- Two of these trim each powered cart wheel, one a side: 4,000 a year.
- The ring hides the screws between the wheel's centre cover and its tread, and turns with them at up to 159 rpm.
- Heights count from the wheel's mid-plane.
- Inside edge: the centre cover, 220.4 mm across, 62.3 mm high.
- Outside edge: a recess in the rubber tread, 279 mm across, with its floor at 47.5 mm.
- Underneath: eight screw heads, 9.5 mm across, on a 237 mm circle, up to 54.3 mm high.
- Held at two tapped M4 pads, 58 mm high, at 113 mm radius, 3.5° above the horizontal centre line on each side. Above each pad the centre cover's edge is hollowed out, 7.8 mm across, to make room for the screw's head.
- Nothing may stand higher than 70 mm.
- It sees splashes, kicks and -20 to 60 °C.

The ring bridges a step of nearly 15 mm between cover and tread and must shrug off kicks, so it is a domed shell of A380, about 3 mm thick and 2.5 mm at the crease above its outer foot, die-cast to size and painted. At 4,000 a year one tool makes both sides, and no machining follows.

It is 277.4 mm outside and 222 mm inside, which leaves 0.8 mm all round at both edges for paint and casting tolerance. The underside clears the hidden screw heads by more than 2 mm.

At the two M4 screws a pad fills the space down to 58 mm and leaves 2.5 mm of metal under the head. A 4.5 mm hole at 113 mm radius would just break into the bore, so it is cast as an open slot, without a thin sliver. Four slots, 12.3 x 6.3 mm at the underside and 12.5 x 6.5 mm outside, lie on a 240 mm circle. Their walls open outward by 2° for the die. Straight walls would drag in the die at the bore, the two screw slots and the sides of their pads too. So the bore and the screw slots widen downward by 2°, and the pads narrow downward by as much. This takes up to 0.1 mm a side off the metal: the bore is 222.2 mm across at its lower edge, and the screw slots widen from 4.5 mm under the head to 4.7 mm at the pad's foot.

The model, in build123d:

```python
"""Cover ring."""

import math
from functools import cache
from build123d import *

CLEAR = {3: 3.4, 4: 4.5, 5: 5.5}
RIM_HALF = 47.5
BODY_HALF = 65.5
CENTRE_Z = 62.3
RING_BORE_R, RING_R, RING_WALL = 111.0, 138.7, 3.0
SLOT_R, SLOT_L, SLOT_W = 120.0, 12.0, 6.0
RING_SCREW_R = 113.0
RING_SCREW_ANGLES = (3.5, 176.5)
RING_PAD_Z = 58.0
RING_SEAT_Z = 60.5


def polar(r, angle, centre=(0.0, 0.0)):
    return (centre[0] + r * math.cos(math.radians(angle)), centre[1] + r * math.sin(math.radians(angle)))


def trace(corners, closed=True):
    """Lines and arcs (start, end, centre or None) through corners (a, b) or (a, b, radius)."""
    stops = []
    for i, corner in enumerate(corners):
        here = Vector(*corner[:2])
        if len(corner) == 2 or not closed and i in (0, len(corners) - 1):
            stops.append((here, here, None))
            continue
        back, on = ((Vector(*corners[k % len(corners)][:2]) - here).normalized() for k in (i - 1, i + 1))
        half = math.radians(back.get_angle(on)) / 2
        leg = corner[2] / math.tan(half)
        stops.append((here + back * leg, here + on * leg, here + (back + on).normalized() * (corner[2] / math.sin(half))))
    path = []
    for i, stop in enumerate(stops):
        if stop[2] is not None:
            path.append(stop)
        if closed or i + 1 < len(stops):
            path.append((stop[1], stops[(i + 1) % len(stops)][0], None))
    return path


def outline(corners, plane=Plane.XY):
    """A closed sketch through corners, rounded where they name a radius."""
    with BuildSketch(plane) as sketch:
        with BuildLine():
            for start, end, centre in trace(corners):
                if centre is None:
                    Line(start, end)
                else:
                    ThreePointArc(start, centre + (start + end - centre * 2).normalized() * (start - centre).length, end)
        make_face()
    return sketch.sketch


def section(corners):
    """Half of a round piece's section, as (radius, z)."""
    return outline(corners, Plane.XZ)


@cache
def peg(r0, r1, z0, z1):
    """A boss or a cored hole on the z axis."""
    with BuildPart() as part:
        revolve(section([(0, z0), (r0, z0), (r1, z1), (0, z1)]), Axis.Z)
    return part.part


def ring_underside():
    # The bore widens downward by 2 degrees, for the die
    return [(RING_R - RING_WALL, RIM_HALF), (133.0, 52.6, 2), (123.5, 60.0 - RING_WALL, 45), (RING_BORE_R + 0.1, CENTRE_Z - RING_WALL)]


crown = [(RING_BORE_R, CENTRE_Z - 0.2), (124.0, 60.0, 50), (135.5, 54.8, 1), (135.8, 52.3, 0.6), (RING_R - 0.1, 52.0, 1.2), (RING_R, RIM_HALF)]
with BuildPart() as part:
    revolve(section([*crown, *ring_underside()]), Axis.Z)
    with BuildSketch(Plane.XY.offset(54)):
        with PolarLocations(SLOT_R, 4, 45):
            RectangleRounded(SLOT_W, SLOT_L, 1.5)
    extrude(amount=9, taper=-2, mode=Mode.SUBTRACT)
    for a in RING_SCREW_ANGLES:
        # The pad narrows downward, and the screw's slot widens downward
        with BuildSketch(Plane.XY.offset(RING_SEAT_Z)):
            with Locations(Location(polar(RING_SCREW_R + 1.5, a), a)):
                Rectangle(6.6, 10)
        extrude(amount=RING_PAD_Z - RING_SEAT_Z, taper=2)
        with Locations(Location(polar(RING_SCREW_R, a), a)):
            add(peg(3.9, 4.1, RING_SEAT_Z, BODY_HALF), mode=Mode.SUBTRACT)
        with BuildSketch(Plane.XY.offset(RING_PAD_Z)):
            with Locations(Location(polar(RING_SCREW_R - 2, a), a)):
                SlotCenterToCenter(4, CLEAR[4] + 0.2)
        extrude(amount=6, taper=2, mode=Mode.SUBTRACT)

result = part.part
```
